A robot's fork carries 300 mm wafers that are held by friction only. If the robot stops hard the wafer may slide, and four small stops round its edge must keep it on the fork.

- Wafer: 300 across, 0.775 thick, 128 g. It rests 0.5 above the blade, and is placed within 0.2 of its middle.
- In normal work the stops must not touch it.
- Blade: ceramic, 2.2 thick, with a 3.1 mm through hole for each stop, 154.75 from the wafer's middle. Nothing may stand out below.
- Blade and stops together must stay under 3.5, to pass between wafers in a pod.
- Four per machine, so 160 a year.
- The material must not chip the wafer's edge, shed particles into ISO class 1 air or hold a charge. It is wiped with alcohol and water.

A stop has to be high enough to catch the wafer's edge, yet the fork may be only 3.5 thick. At 1.25 high the fence brings it to 3.45. The wafer's edge has its middle 0.5 + 0.39 = 0.89 above the blade, and the fence's upright side reaches 1.0, so the edge meets a wall and not a ramp. Above that, a small slope leads in a wafer that lies off centre.

The head is 8 across. Its near side is then 150.75 from the wafer's middle, 0.75 clear of the edge, which the 0.2 of placing error doesn't use up.

A stem 3 across and 2 long is glued into the blade and ends 0.2 above its underside. Even if one fence took the whole wafer at 10 g, the glue under its head would see 12.5 N/43 mm² = 0.3 MPa.

Dissipative PEEK is softer than silicon and spreads charge; whether this drains past the glue and the ceramic is to be tested. The fences are turned from rod, round, so they need no aligning.

The part in OpenSCAD (millimetres):

```openscad
// Wafer fence.

$fn = 96;

PAD_STEM_D = 3;
PAD_STEM = 2;
FENCE_D = 8;
FENCE_H = 1.25;

rotate_extrude()
    polygon([
        [0, -PAD_STEM],
        [PAD_STEM_D / 2, -PAD_STEM],
        [PAD_STEM_D / 2, 0],
        [FENCE_D / 2, 0],
        [FENCE_D / 2, FENCE_H - 0.25],
        [FENCE_D / 2 - 0.5, FENCE_H],
        [0, FENCE_H]
    ]);
```
